Users of our desktop plotter change pens by hand, and this is the screw they turn. It presses the pen back into a V-shaped seat.

The pen holder is an aluminium ring with an M4 thread through its front wall, which is 5.1 mm thick. Measured inward from the ring's front face, the pen's surface lies 5.4 mm deep for the thickest pen (13 mm) and 11.4 mm deep for the thinnest (8 mm). Pen barrels are mostly plastic and should not be cut.

The page pushes the pen upward with up to 2 N, and it must not slip. Expect dry fingers, daily use and no tools. Nothing stands in the way in front of the ring. Quantity: 2,000 a year.

The thinnest pen sets the length. Its surface lies 11.4 deep, so a 12 mm shank reaches it with 0.6 left under the head.

Little force is needed. A V seat and the screw together press on the pen with about 2.4 times the screw's force. At a friction of 0.2, holding 2 N takes 2 / (2.4 × 0.2) = 4.2 N. A head 12.5 across and 4 thick gives fingers enough grip for that, and it is knurled.

I turn it from brass bar, which threads cleanly and runs well in the aluminium ring, and plate it with nickel against handling. Under the head a neck, 3 across and 1.6 long, lets the thread run out. The tip is flat with a 0.5 chamfer: it starts easily in the thread and does not cut the barrel. The head's rims have the same chamfer.

The part in CadQuery (millimetres):

```python
"""Thumbscrew. M4, with a knurled head."""

import cadquery as cq

THUMB_THREAD = 4
THUMB_D = 12.5
THUMB_H = 4
THUMB_L = 12
THUMB_NECK = (3, 1.6)
THUMB_CHAMFER = 0.5

screw = (
    cq.Workplane("XY")
    .circle(THUMB_D / 2)
    .extrude(THUMB_H)
    .edges("%CIRCLE")
    .chamfer(THUMB_CHAMFER)
    .faces("<Z")
    .workplane()
    .circle(THUMB_NECK[0] / 2)  # thread relief
    .extrude(THUMB_NECK[1])
    .faces("<Z")
    .workplane()
    .circle(THUMB_THREAD / 2)
    .extrude(THUMB_L - THUMB_NECK[1])
    .faces("<Z")
    .edges()
    .chamfer(THUMB_CHAMFER)
)

result = screw
```
